Needed: the link between a slew reducer and the thin plate that turns a robot's column. Take the reducer's output face as zero, with up positive.

The reducer offers a 100 mm pilot bore, 4 mm deep, and eight M10 threads on a 132 mm circle, the first on +X. The plate, 4 mm thick, must lie at 30 mm. It has a 111 mm centre hole and eight places on a 150 mm circle, starting at 22.5°: 16 mm dowels at 22.5° and 202.5°, M12 screws at the other six.

A cable sleeve passes down the middle, 61.76 mm across for 20 mm under its collar and 61 mm below that. Its 92 mm collar rests at 52 mm and is held by three M5 on a 78 mm circle.

Torque peaks at 2,450 N·m and reverses. 150 a year.

Both joints carry 2,450 N·m by friction, so the hub must stand the clamping of class 12.9 screws under their heads and in its threads. That points to C45. All main faces are round, so it is turned, then drilled.

The body is 180 mm across and 30 mm thick. A 3 mm spigot of 99.96 mm centres it in the reducer. The M10 heads sink 11 mm, so the plate lies flat over them. Eight M10 at about 45 kN hold 8 × 45 × 0.15 × 0.066 = 3.6 kN·m, and six M12 at 65 kN hold 4.4 kN·m.

The two hole circles are turned 22.5° against each other, which leaves nearly 12 mm of steel between the counterbores and the dowels, and more beside the screws. Above the plate a 110 mm neck passes its centre hole and carries the sleeve's collar at 52 mm.

The part in CadQuery (millimetres):

```python
"""Drive hub. Bolted to the reducer's output face, which is z = 0; its shoulder carries the plate at z = 30."""

import math
import cadquery as cq


def circle_of(d, count, start=0):
    """Points of a bolt circle."""
    turns = [math.radians(start + 360 * k / count) for k in range(count)]
    return [(d / 2 * math.cos(a), d / 2 * math.sin(a)) for a in turns]


PLAY = 0.04
LEAD_IN = 0.8
PITCH = {4: 0.7, 5: 0.8, 6: 1.0, 8: 1.25, 10: 1.5, 12: 1.75, 16: 2.0, 20: 2.5}
CLEAR = {4: 4.5, 5: 5.5, 6: 6.6, 8: 9, 10: 11, 12: 13.5}
COUNTERBORE = {6: 11, 8: 15, 10: 18, 12: 20}
DECK_Z = 192
DECK_SEAT = 18
SEAT_Z = DECK_Z + DECK_SEAT


class RING:
    h = 56


class SLEW_GEAR:
    flange_z = (10, 26)
    outputs = circle_of(132, 8)


SLEW_OUT_Z = SEAT_Z + SLEW_GEAR.flange_z[1]
SPIGOT_H = 3
COUPLING_D, COUPLING_WAY = 150, 22.5
COUPLING = circle_of(COUPLING_D, 8, COUPLING_WAY)


class DRIVE_HUB:
    d = 180
    t = SEAT_Z + RING.h - SLEW_OUT_Z
    pilot = 100
    spigot = 110
    h = 52
    sink = 11
    screws = COUPLING[1:4] + COUPLING[5:]
    dowel = 16
    dowels = COUPLING[::4]


class SLEEVE:
    d = 62
    screws = circle_of(78, 3)


def top(z):
    """A face that looks up, at height z."""
    return cq.Workplane("XY", origin=(0, 0, z))


def tap_drill(m):
    return round(m - PITCH[m] + 0.01, 1)


smallest = cq.selectors.RadiusNthSelector(0)
largest = cq.selectors.RadiusNthSelector(-1)

# Pilot, flange and spigot, bored for the sleeve
hub = (
    top(-SPIGOT_H)
    .circle((DRIVE_HUB.pilot - PLAY) / 2)
    .extrude(SPIGOT_H)
    .faces(">Z").workplane()
    .circle(DRIVE_HUB.d / 2)
    .extrude(DRIVE_HUB.t)
    .faces(">Z").workplane()
    .circle(DRIVE_HUB.spigot / 2)
    .extrude(DRIVE_HUB.h - DRIVE_HUB.t)
    .faces(">Z").workplane()
    .hole(SLEEVE.d)
)

# Lead-ins
hub = hub.edges(largest).edges(">Z").chamfer(LEAD_IN)
hub = hub.faces("<Z").edges().chamfer(LEAD_IN)
hub = hub.faces(">Z").edges(smallest).chamfer(LEAD_IN)
hub = hub.faces(">Z").edges(largest).chamfer(3 * LEAD_IN)

# Holes through the flange; at a screw's own diameter they are tapped through
hub = (
    hub.copyWorkplane(top(DRIVE_HUB.t))
    .pushPoints(SLEW_GEAR.outputs)
    .cboreHole(CLEAR[10], COUNTERBORE[10], DRIVE_HUB.sink, DRIVE_HUB.t)
    .pushPoints(DRIVE_HUB.screws)
    .hole(12, DRIVE_HUB.t)
    .pushPoints(DRIVE_HUB.dowels)
    .hole(DRIVE_HUB.dowel, DRIVE_HUB.t)
)

# Blind threads, drilled three pitches deeper
hub = (
    hub.copyWorkplane(top(DRIVE_HUB.h))
    .pushPoints(SLEEVE.screws)
    .cboreHole(tap_drill(5), 5, 11, 11 + 3 * PITCH[5])
)

result = hub
```
